Job: hold a small worm gear motor on the side of a tow pin's housing, and tie the housing's upper and lower plates together.

Datum: the pin's axis for x, the floor for height.
- Housing plates: M6 threads at x = ±36, heights 90 and 200.
- Gear motor, outside: output axis at x = 0, height 146, with a 19.6 locating boss 2 high round the shaft. Four M4 threads, 6 deep, at x = ±19, heights 108 and 162. It gives 10 N m.
- A crank on the shaft turns inside the housing. It sweeps a radius of 34.5, and its back runs 1 from this part's inner face.
- The tow pin passes on half of a 310 N horizontal pull along x, taken 305 high.

The motor must come off with its mount for bench work. Dry indoor use; 200 a year.

Only 1 mm separates the crank from this plate, and the two upper motor screws lie 25 mm from the shaft, inside its sweep. Raised heads would be hit. Those two are therefore countersunk from the inside, and the lower two are made alike.

A flat 4 mm plate of S235, cut by laser and zinc plated, is enough. The M4 countersinks are 2.25 deep, so 1.75 mm of straight hole remains under them. An M4 × 8 screw then reaches 4 mm into the gearbox.

A 20 mm hole takes the motor's boss and centres the shaft. The motor's 10 N m puts about 76 N on each screw, which sits 33 mm from the middle of the group. With the crank level, its roller, 27.5 mm out, also thrusts the shaft with 364 N, or 91 N a screw. Together they put about 148 N on the worst screw, which is little for an M4.

The plate is 90 mm wide, from 66 to 214 high, with 6.6 mm holes for the housing's M6 screws. At the lower pair the pull makes 33 N m and 9 MPa. Four screws free the plate with the motor and crank on it.

The model, in CadQuery:

```python
"""Motor cheek. The gearbox lies on z = 0; its screws are sunk, since the crank sweeps over the upper two."""

import cadquery as cq

FRAME_T = 4
STROKE = 55
FOLLOWER_Z = 105
FOLLOWER_T = 5.5
CHEEK_L = 90
CHEEK_LOW = 66
CHEEK_HIGH = 214
BOX_BOLTS = 72
BOX_BOLT_ZS = (90, 200)
ROLLER_D = 16
THROW = STROKE / 2
CAM_Z = FOLLOWER_Z + FOLLOWER_T + ROLLER_D / 2 + THROW
WORM_BOX = (66, 48, 38)
WORM_END = 22
WORM_SCREWS = (54, 38)
WORM_PILOT = 20
WORM_DROP = WORM_BOX[0] / 2 - WORM_END
SIDES = (-1, 1)
CLEARANCE = {3: 3.4, 4: 4.5, 5: 5.5, 6: 6.6, 8: 9, 10: 11}
SUNK_HEAD = {4: 9, 5: 11.2}  # countersinks for ISO 10642


def grid(dx, dy, x=0, y=0):
    """The four corners of a rectangle of holes."""
    return [(x + i * dx / 2, y + j * dy / 2) for i in SIDES for j in SIDES]


WORM_HOLES = grid(*WORM_SCREWS[::-1], 0, CAM_Z - WORM_DROP)
CHEEK_HOLES = [(end * BOX_BOLTS / 2, z) for z in BOX_BOLT_ZS for end in SIDES]


def cheek_outline():
    """Its y is the height over the floor."""
    return (
        cq.Sketch()
        .push([(0, (CHEEK_LOW + CHEEK_HIGH) / 2)])
        .rect(CHEEK_L, CHEEK_HIGH - CHEEK_LOW)
        .reset()
        .vertices()
        .fillet(6)
        .reset()
        .push(CHEEK_HOLES)
        .circle(CLEARANCE[6] / 2, mode="s")
        .reset()
    )


cheek = (
    cq.Workplane("XY")
    .placeSketch(cheek_outline())
    .extrude(FRAME_T)
    .faces(">Z")
    .workplane(origin=(0, 0, FRAME_T))
    .pushPoints([(0, CAM_Z)])
    .hole(WORM_PILOT)
    .faces(">Z")
    .workplane(origin=(0, 0, FRAME_T))
    .pushPoints(WORM_HOLES)
    .cskHole(CLEARANCE[4], SUNK_HEAD[4], 90)
)

result = cheek
```
